A 16 kg battery rides in a sheet-steel tray above the rear end of a driverless vehicle, and a pair of these supports carries the tray. The tray's underside is 110 mm above the base plate, and the battery's centre lies 81 mm behind a bulkhead's rear face. Each support has a strip from 84 to 99 mm off the vehicle's middle, between a cable opening and a swivelling castor; a sensor cable crosses that strip 110 mm behind the bulkhead. All three neighbours are mild steel, and the vehicle runs over floor joints all day. Yearly need: 300.

Each support carries only about 90 N, or double that over a joint, so strength decides little. What matters is that it reaches past the battery's centre and stays out of the cable's way.

I make it a flat plate 99 mm long and 110 mm high. It passes the centre by 18 mm, so the battery cannot tip the tray off its rear edge, and it ends 11 mm before the cable. A plate 10 mm longer would leave a gap of only 1 mm: welding can use that up, and over floor joints the cable would chafe on the cut edge.

Laser-cut S235 suits the welds to base plate, bulkhead and tray. At 6 mm it is stiff sideways and fits the 15 mm strip. A window of 59 × 70 mm with rounded corners removes the middle and leaves a 20 mm frame all round. Nothing needs bending or drilling.

The part in OpenSCAD (millimetres):

```openscad
// Tray leg. Lies flat; x counts along the vehicle from its middle, y up from the floor.
// The bulkhead's rear face is at x = 256, the base plate's top at y = 38.

$fn = 96;

BASE_Z = 30;
BASE_T = 8;
BASE_TOP = BASE_Z + BASE_T;
BULKHEAD_Y = 250;
BULKHEAD_T = 6;
TRAY_Z = 148;
TRAY_LEG_END = 355;  // past the battery's centre at 337, and 11 mm short of the sensor cable

// A rounded rectangle between two values on each axis.
module window(xs, ys, r) {
    translate([xs[0] + r, ys[0] + r])
        offset(r = r)
            square([xs[1] - xs[0] - 2 * r, ys[1] - ys[0] - 2 * r]);
}

start = BULKHEAD_Y + BULKHEAD_T;

linear_extrude(height = BULKHEAD_T)
    difference() {
        translate([start, BASE_TOP])
            square([TRAY_LEG_END - start, TRAY_Z - BASE_TOP]);
        window([start + 20, TRAY_LEG_END - 20], [BASE_TOP + 20, TRAY_Z - 20], 15);
    }
```
